Design the marking point of a scriber that lives in the head of a combination square. Positions are from the face of its knob, which rests on the head when stored.

- Knob: a drilled hole, 2.2 mm across and 5.5 mm deep from that face. The pin must stay in it under a pull of 10 N.
- Head: a blind hole, 2.8 mm across and 30 mm deep. The point must not touch its end.
- A soft bush in that hole grips the pin between 5.5 and 6.5 mm in. It is made for a smooth 2.0 mm shank and should hold for at least the first 14 mm of withdrawal.
- It scratches lines in wood, plastics and soft metals.
- 100,000 a year.

To scratch metal the point must be hard, so the pin is C45 steel wire, cut and tapered, hardened, then ground.

Its length is 34.5 mm: 5.5 mm in the knob and 29 mm in the head, which leaves 1 mm before the end of the hole. The butt is 2.3 mm across over 5 mm, 0.1 mm more than the knob's hole, and is knurled so that it bites when pressed in. A 0.2 mm chamfer starts it.

The shank is ground to 2.0 mm for the bush. It stays full size to 23 mm inside the head, so the bush grips it for 16.5 mm of withdrawal. Over the last 6 mm it tapers to 0.7 mm, slim enough to see the line along a rule, and ends in a 60° tip that is less easily broken than a needle point.

The model, in CadQuery:

```python
"""Scriber pin, point up: z = 0 is the end of its butt, and the knob's face is at z = 5.5."""

from math import radians, tan
import cadquery as cq

KNOB_HOLE = 2.2
BUTT_D = KNOB_HOLE + 0.1  # the pin's butt is pressed in on a straight knurl, drawn plain
PIN_D, PIN_L, PIN_LEAD, BUTT_L = 2.0, 34.5, 0.2, 5.0
POINT_L, TIP_D, TIP_ANGLE = 6.0, 0.7, 60
TIP_L = TIP_D / 2 / tan(radians(TIP_ANGLE / 2))

pin = (
    cq.Workplane("XZ")
    .polyline([
        (0, 0),
        (BUTT_D / 2, 0),
        (BUTT_D / 2, BUTT_L),
        (PIN_D / 2, BUTT_L),
        (PIN_D / 2, PIN_L - POINT_L),
        (TIP_D / 2, PIN_L - TIP_L),
        (0, PIN_L),
    ])
    .close()
    .revolve(360, (0, 0), (0, 1))
    .faces("<Z")
    .edges()
    .chamfer(PIN_LEAD)
)

result = pin
```
